- Fixes a rope pulley to the hip shaft of a walking robot, so that the thigh can pull itself round it.
- Datum: the pulley's mounting face, with the shaft's axis as centre.
- Pulley: a 15.98 mm spigot, 2 mm long, enters the hub; four M4 screws on a 25 mm circle reach 7.4 mm past the face.
- Shaft: 11.98 mm, right through. A 4 mm cross pin, 20 mm long, passes it 19 mm from the datum.
- A shim ring, 12 x 18 mm, bears on the hub's far end, 27.5 mm from the datum.
- Torque: 21 Nm at the drive's peak. When the hip hits its end stop, up to 68 Nm.
- Indoors, dry; 8 a year.

The stop load settles the material. The pin bears on two walls, each 4 mm thick, of which about 3.5 mm bear, at a mean radius of 8 mm. At 68 Nm that is 4,250 N on 14 mm², or about 300 MPa. That is above the tensile yield of 6061, so I use 7075.

All faces are round about one axis, so the hub is turned, with a reamed 12 mm bore. Only the screw holes and the pin hole are drilled afterwards.

The body is 20 mm across, as long as the pin. At the pulley it widens to a flange of 35 mm, 9 mm thick. That leaves 3 mm outside the M4 threads and more depth than the screws use. A 16 mm recess, 2.5 mm deep, centres the spigot and leaves 0.5 mm free at its end, so the pulley seats on the flange.

The model, in OpenSCAD:

```openscad
// Pulley hub.

$fn = 96;

LEAD = 0.5;  // lead-in chamfer of bores and shaft ends
PULLEY_W = 9;
PULLEY_PCD = 25;
PULLEY_PILOT = 16;
PULLEY_HUB_L = 27.5;
AXLE = 12;
PIN = 4;
THIGH_IN = -19;
THIGH_OUT = 48;
THIGH_MID = (THIGH_IN + THIGH_OUT) / 2;
HIP_PIN_X = 19.5;
KNEE_R = 17.5;
HEAD_X = THIGH_IN + LEAD + PULLEY_W;
eps = 0.01;

// A hole sunk down from the origin, with a 90 degree lead-in or countersink.
module hole(d, depth, lead = 0) {
    translate([0, 0, -depth - eps])
        cylinder(d = d, h = depth + 2 * eps);
    if (lead > 0)
        translate([0, 0, -lead])
            cylinder(r1 = d / 2, r2 = d / 2 + lead + eps, h = lead + eps);
}

// Places children on a pitch circle.
module ring_of(diameter, count = 4, start = 45) {
    for (k = [0 : count - 1])
        rotate([0, 0, start + k * 360 / count])
            translate([diameter / 2, 0, 0])
                children();
}

function xy(p) = [p[0], p[1]];

// The point at a distance from p towards q.
function towards(p, q, distance) =
    xy(p) + (xy(q) - xy(p)) * distance / norm(xy(q) - xy(p));

// A turned profile (r, z) whose corners with a third number are chamfered by it.
function chamfered(profile) =
    let (n = len(profile))
    [
        for (i = [0 : n - 1])
            let (
                p = profile[i],
                before = profile[(i + n - 1) % n],
                after = profile[(i + 1) % n]
            )
            each len(p) > 2
                ? [towards(p, before, p[2]), towards(p, after, p[2])]
                : [p]
    ];

PULLEY_HUB = [
    [AXLE / 2, -PULLEY_HUB_L, LEAD],
    [10, -PULLEY_HUB_L, LEAD],
    [10, -9],
    [KNEE_R, -9, LEAD],
    [KNEE_R, 0, LEAD],
    [PULLEY_PILOT / 2, 0, 0.3],
    [PULLEY_PILOT / 2, -2.5],
    [AXLE / 2, -2.5, LEAD]
];

// Pins the hip's pulley to its shaft
module pulley_hub() {
    difference() {
        rotate_extrude()
            polygon(chamfered(PULLEY_HUB));
        ring_of(PULLEY_PCD)
            hole(4, 9);
        translate([0, 10, HIP_PIN_X - (2 * THIGH_MID - HEAD_X)])
            rotate([-90, 0, 0])
                hole(PIN, 20, LEAD);
    }
}

pulley_hub();
```
